A folded steel hood covers a 1.7 kg battery on a vehicle's deck, and this piece closes its rear end. Inside, the hood is 253 mm wide and 98.5 mm high, with 1.5 mm radii in its upper corners. Seen from the vehicle's front, with the middle of the lower edge as datum, a separate bay for a power socket lies between 77.5 and 126.5 mm to the left. The socket needs a 22.3 mm hole and has a 30 mm flange outside and a nut of 26 mm across flats inside. The battery rests against the panel and can push with 50 N over bumps. Rain falls on it. 200 are needed each year.

This stays a flat sheet, since the hood around it gives the stiffness. I cut it from 1.5 mm DC01, to the hood's full inside size of 253 x 98.5 mm, and weld it in flush with the hood's rear edge. Its two upper corners have a 1.5 mm radius to follow the folds; square ones would foul them.

The battery's 50 N is spread over its whole rear face, so the sheet needs no rib.

The only opening is the socket's 22.3 mm hole. I put it 103 mm from the middle, close to the centre of its bay, where the nut's corners keep at least 8 mm from either side. At 30 mm up, the 30 mm flange stands 15 mm clear of the deck, out of standing water.

CAD program (FreeCAD, mm):

```python
"""Low back."""

import FreeCAD as App
import Part
from FreeCAD import Vector

DECK_Z = 355
STOP_HOLE = 22.3
CASE_T = 1.5
LOW_X = 128
LOW_H = 100
POWER_SOCKET_AT = (-103, 385)


def low_end():
    inside, top = LOW_X - CASE_T, LOW_H - CASE_T
    end = Part.makeBox(2 * inside, top, CASE_T, Vector(-inside, 0, -CASE_T / 2))
    corners = [e for e in end.Edges
               if e.BoundBox.ZLength > CASE_T / 2 and e.CenterOfMass.y > top / 2]
    return end.makeFillet(CASE_T, corners)


back = low_end()
hole = Part.makeCylinder(
    STOP_HOLE / 2, CASE_T,
    Vector(POWER_SOCKET_AT[0], POWER_SOCKET_AT[1] - DECK_Z, -CASE_T / 2))
back = back.cut(hole)

result = back
Part.show(result)
```
